- Two small input shafts in a robot's wrist are pushed along their axes by strain-wave gears, with about 50 N. This part keeps their ball bearings in their seats.
- One design for both places, 3,000 a year.
- Bearings: 16 mm across in one seat, 19 mm in the other, each flush with the face around it. That face is the datum.
- The turning inner rings measure up to 11.6 mm across. The outer rings begin at 12 mm or less.
- Three M3 threads in the face, on a 26 mm circle.
- The gear's hub turns with the shaft. It is 12 mm across for the first 1.5 mm from the datum, then 15 mm; its wide part begins at 5.3 mm.
- The smaller recess is 36 mm across. Grease all round.

The part must touch only the standing outer rings, and the hub turns through its middle. A 13.5 mm bore clears the 12 mm hub by 0.75 mm all round. It still covers 1.25 mm of the smaller bearing's rim and 2.75 mm of the larger one's, so one piece serves both seats.

Thickness is limited by the hub's step at 1.5 mm. A 1 mm sheet leaves 0.5 mm there. Low button heads end about 2.7 mm from the face, short of the gear's wide part at 5.3 mm.

The outside is 34 mm, which drops into the 36 mm recess and leaves 2.3 mm of metal outside the 3.4 mm screw holes. With 50 N shared by three screws, each carries 17 N, so plain DC01 is ample. It is laser cut, tumbled so that no burr comes loose in the grease, and zinc plated.

The model, in build123d:

```python
"""Bearing keeper."""

from functools import cache
from build123d import *

CLEAR = {3: 3.4, 4: 4.5, 5: 5.5, 6: 6.6, 8: 9, 10: 11}
KEEPER_D = 34
KEEPER_PCD = 26
KEEPER_T = 1
BEARING_LIP = 13.5


@cache
def make_bearing_keeper():
    """Holds an input shaft's bearings in their seat against the wave generator's thrust"""
    with BuildPart() as keeper:
        with BuildSketch():
            Circle(KEEPER_D / 2)
            Circle(BEARING_LIP / 2, mode=Mode.SUBTRACT)
            with PolarLocations(KEEPER_PCD / 2, 3, 90):
                Circle(CLEAR[3] / 2, mode=Mode.SUBTRACT)
        extrude(amount=KEEPER_T)
    return keeper.part


result = make_bearing_keeper()
```
